We need the hand grip of a switch on a cabinet door: a quarter turn with one hand, about 6.5 N m. Heights are from the deck of the fixed collar, which stands 13.2 mm in front of the door.

- Collar: a rim 55 mm inside, 2 mm high. The 2.5 mm deck has a stop arc, radii 14.2 to 18.8, 118 degrees long, starting 14 degrees above the grip's line at OFF.
- Hub: a 9.6 mm square key, tapered 1.8 degrees a side, from 0.2 to 12.8, with an M4 thread in its end.
- Padlock hasp: 16 mm wide, sunk in the front, on a 3 mm pin at height 19, 13 mm from the axis on the side away from the grip's end. It reaches 38 mm towards that end, where a fingertip pushes it out from behind by 25 degrees. Its 8 x 4 mm tail leans 21 degrees outwards at rest and passes down to the collar.

Stay within 67 mm of the axis and 41 mm of the deck. Someone may put 150 N on the end, against the stop or a padlock. Splashes, dirty hands; 20,000 a year.

A hand has to turn 6.5 N m, so length comes first: the bar ends 62 mm from the axis, and 5 mm of the permitted room is left. A hand pushes on the flank, which is straight only out to 43 mm, and there it takes 151 N, a firm push. The bar is 38 mm wide and 13 mm deep, and its back stands 33 mm off the door, which leaves room for fingers.

A lug under the disc, 4 mm wide and 28 degrees long, runs in the collar's arc. It meets the deck over 2.2 mm of height. Abuse gives 150 N x 62 mm / 16.5 mm = 564 N there, or 64 MPa, and spares the hub's key and all behind it the torque. The hub's bearing still takes 564 - 150 = 414 N sideways. Against a padlock the hasp's tail takes the torque instead, 13.7 mm from the axis on the far side. That gives 150 N x 62 mm / 13.7 mm = 679 N on the edge of the tail's slot, or 68 MPa over 4 x 2.5 mm, and 679 + 150 = 829 N on the hub's bearing.

The hub's key sits in a tapered square socket, in a block of 16 x 18 mm, with a 4.5 mm hole for the screw. The screw's head lies in the hasp's pocket. The pocket is open behind the bar for the fingertip, and the inner end of the tail's slot stops the hasp at 25 degrees.

I mould it in PA6-GF30 as a shell open at the back, with 2.4 mm outer walls. Without cores it would be solid for 5 to 6 mm on both sides of the hub's socket, and on both sides of the tail's slot under the sloping end of the hasp's pocket. That is over twice the outer wall, and would sink or hold voids. So both places are cored from the back, which leaves 3 to 3.5 mm beside the socket, and about 2.5 mm beside the slot and under the pocket. Against a padlock the hub's key presses one of the socket's cored walls with 829 N. If only the half next to the deck bears it, as a beam 9.7 mm long, 6.2 mm high and 3 mm thick, held at both ends, it bends with 829 N x 9.7 mm / 12 = 670 N mm, or 72 MPa. Two slides core the pin's hole.

The part in build123d (millimetres):

```python
"""Grip, drawn at OFF. The collar's deck is at Z = 148.5, and Z points away from the door; X runs from the axis towards the grip's end."""

from functools import cache
from math import cos, radians, sin, tan
from build123d import *

DRAFT = 0.6
DIE_DRAFT = 1.8
PLAY = 0.2
COLLAR_TOP = 150.5
DISC_R = 27
GRIP_BASE, GRIP_BACK, GRIP_TOP, GRIP_R, GRIP_REACH, GRIP_FLOOR = 148.8, 168, 181, 19.5, 43, 151.3
HUB_TOP = 161.3
HUB_KEY = 9.6
HASP_W, HASP_END, HASP_PIVOT, HASP_LIFT, HASP_NOSE, HASP_REST = 16, 38, (-13, 167.5), 25, 161, 165.5
TAIL_T = 4
TAIL_W = 8
TAIL_LEAN = 21
STOP_R, STOP_ARC = 16.5, 28
HASP_HOLE = 3.05


def level(z):
    return Plane.XY.offset(z)


def polar(r, angle, aside=0):
    """The point r along a ray and aside to its left."""
    return r * cos(radians(angle)) - aside * sin(radians(angle)), r * sin(radians(angle)) + aside * cos(radians(angle))


def outline(points, mode=Mode.ADD):
    """Sketches a face through corners (x, y) or (x, y, radius)."""
    face = Face(Wire.make_polygon([p[:2] for p in points]))
    for x, y, r in (p for p in points if len(p) == 3):
        face = face.fillet_2d(r, face.vertices().sort_by_distance((x, y))[:1])
    add(face, mode=mode)


def span(x0, x1, y0, y1, mode=Mode.ADD):
    outline([(x0, y0), (x1, y0), (x1, y1), (x0, y1)], mode)


def sector(radius, width, start, arc):
    """Sketches a piece of a ring."""
    Circle(radius + width / 2)
    Circle(radius - width / 2, mode=Mode.SUBTRACT)
    outline([(0, 0), *(polar(2 * radius, start + arc * k / 2) for k in range(3))], Mode.INTERSECT)


def drafted(sketch, amount, mode=Mode.ADD, angle=DRAFT, both=False, rounding=0):
    """Extrudes a sketch so that it narrows away from its plane, with true planes and cones, and rounds the far end."""
    plane, faces, solids = sketch.workplanes[0], sketch.sketch.faces(), []
    extrude(amount=amount, mode=Mode.PRIVATE)
    for length in (amount, -amount)[:1 + both]:
        way = Plane(plane.origin, z_dir=plane.z_dir * length)
        for face in faces:
            solid = Solid.extrude(face, plane.z_dir * length)
            solid = solid.draft([f for f in solid.faces() if abs(f.normal_at().dot(plane.z_dir)) < 0.5], way, angle)
            solids.append(solid.fillet(rounding, solid.faces().sort_by(Axis(way.origin, way.z_dir))[-1].edges()) if rounding else solid)
    add(solids, mode=mode)


def tail_x(z, lift=0, behind=0):
    """Where the inner face of the hasp's tail, or a face so far behind it, crosses the level z."""
    lean = radians(TAIL_LEAN - lift)
    return HASP_PIVOT[0] - (HASP_PIVOT[1] - z) * tan(lean) - behind / cos(lean)


TAIL_WAY = TAIL_W / 2 + PLAY


def grip_form(wall):
    """The cone and bar of the grip, set in by wall."""
    with BuildPart() as p:
        with BuildSketch(level(GRIP_BASE)) as s:
            with Locations((GRIP_REACH / 2, 0)):
                SlotCenterToCenter(GRIP_REACH, 2 * (GRIP_R - wall))
        drafted(s, GRIP_TOP - GRIP_BASE - wall, angle=1.5)
        fillet(p.edges().group_by(Axis.Z)[-1], 5 - wall)
        with BuildSketch(Plane.XZ):
            outline([(0, GRIP_BASE), (DISC_R - wall, GRIP_BASE), (DISC_R - wall - 0.1, COLLAR_TOP + 0.3), (GRIP_R - wall - 1.3, GRIP_TOP - 5.5), (0, GRIP_TOP - 5.5)])
        revolve(axis=Axis.Z)
        fillet(p.edges().filter_by(GeomType.HYPERBOLA), 6 + wall)
    return p.part


def hasp_room(grow):
    """The slanted, round-ended room of the hasp, grown by grow."""
    with BuildPart() as p:
        with BuildSketch(level(GRIP_FLOOR)):
            with Locations((40 - 8.6, 0)):
                SlotCenterToCenter(80, HASP_W + 2 * grow)
        extrude(amount=40, dir=(-sin(radians(30)), 0, cos(radians(30))))
    return p.part


@cache
def hasp_pocket():
    with BuildPart() as p:
        with BuildSketch(level(GRIP_FLOOR)) as s:
            span(-40, DISC_R - 4, -HASP_W / 2 - 0.05, HASP_W / 2 + 0.05)
        drafted(s, 32, angle=-DRAFT)
        with BuildSketch(level(HASP_REST)) as s:  # open at the back of the bar, where a fingertip pushes the hasp out
            span(0, 50, -HASP_W / 2 - 0.25, HASP_W / 2 + 0.25)
            Circle(HASP_END + 0.3, mode=Mode.INTERSECT)
        drafted(s, 17, angle=-DRAFT)
        add(hasp_room(0.45), mode=Mode.INTERSECT)
    return p.part


@cache
def grip_body():
    with BuildPart() as p:
        add(grip_form(0))
        add(hasp_pocket(), mode=Mode.SUBTRACT)
        with BuildSketch(level(GRIP_FLOOR)) as s:  # seat of the hub
            Rectangle(16, HASP_W + 2)
        drafted(s, HUB_TOP + 2.3 - GRIP_FLOOR)
    return p.part


@cache
def make_grip():
    with BuildPart() as p:
        add(grip_body())
        with BuildPart(mode=Mode.SUBTRACT):
            add(grip_form(2.4))
            with BuildPart(mode=Mode.SUBTRACT):  # walls round the hasp; their end slopes with its pocket
                with BuildSketch(level(GRIP_BASE)) as s:
                    span(-30, HASP_END + 2.3, -HASP_W / 2 - 2, HASP_W / 2 + 2)
                drafted(s, 33, angle=-DRAFT)
                with Locations((0, 0, GRIP_BASE - GRIP_FLOOR)):
                    add(hasp_room(2.4), mode=Mode.INTERSECT)
            with BuildSketch(level(GRIP_BASE)) as s:  # walls beside the tail's slot
                span(-DISC_R, 0, -TAIL_WAY - 2.4, TAIL_WAY + 2.4)
            drafted(s, HASP_NOSE - GRIP_BASE, Mode.SUBTRACT, -DRAFT)
            with BuildSketch(level(GRIP_BASE)) as s:  # neck
                Circle(DISC_R + 0.05)
                Circle(DISC_R - 2.3, mode=Mode.SUBTRACT)
            drafted(s, 33, Mode.SUBTRACT, -DRAFT)
        with BuildSketch(Plane.XZ):  # room for the fingers behind the bar
            outline([(DISC_R + 0.05, GRIP_BASE), (80, GRIP_BASE), (80, GRIP_BACK), (DISC_R + 0.3, GRIP_BACK, 3)])
        revolve(axis=Axis.Z, mode=Mode.SUBTRACT)
        with BuildSketch(level(GRIP_BASE)) as s:
            Rectangle(HUB_KEY + 0.1, HUB_KEY + 0.1)
        drafted(s, HUB_TOP - GRIP_BASE, Mode.SUBTRACT, DIE_DRAFT)
        with BuildSketch(level(GRIP_BASE)) as s:  # cores that leave 3 beside the hub's socket
            span(-5, 5, HUB_KEY / 2 + 3.05, HASP_W / 2 + 3)
            mirror(about=Plane.XZ)
        drafted(s, HUB_TOP - GRIP_BASE, Mode.SUBTRACT)
        with BuildPart(mode=Mode.SUBTRACT):  # way for the hasp's tail; its inner end stops the lift
            with BuildSketch(level(GRIP_BASE)) as s:
                span(-DISC_R, tail_x(GRIP_BASE, HASP_LIFT), -TAIL_WAY, TAIL_WAY)
            drafted(s, HASP_NOSE - GRIP_BASE)
            with BuildSketch(Plane.XZ):
                outline([(0, HASP_NOSE), (0, GRIP_BASE), *((tail_x(z, behind=TAIL_T + 0.3), z) for z in (GRIP_BASE, HASP_NOSE))])
            extrude(amount=HASP_W, both=True, mode=Mode.INTERSECT)
        with BuildSketch(level(GRIP_BASE)):
            sector(STOP_R, 4, STOP_ARC / 2, -STOP_ARC)
        extrude(amount=-2.5)
        with Locations((0, 0, HUB_TOP)):
            Cylinder(2.25, 6, mode=Mode.SUBTRACT)
        with Locations((HASP_PIVOT[0], 0, HASP_PIVOT[1])):
            Cylinder(HASP_HOLE / 2, 60, rotation=(90, 0, 0), mode=Mode.SUBTRACT)
    return p.part


result = make_grip()
```
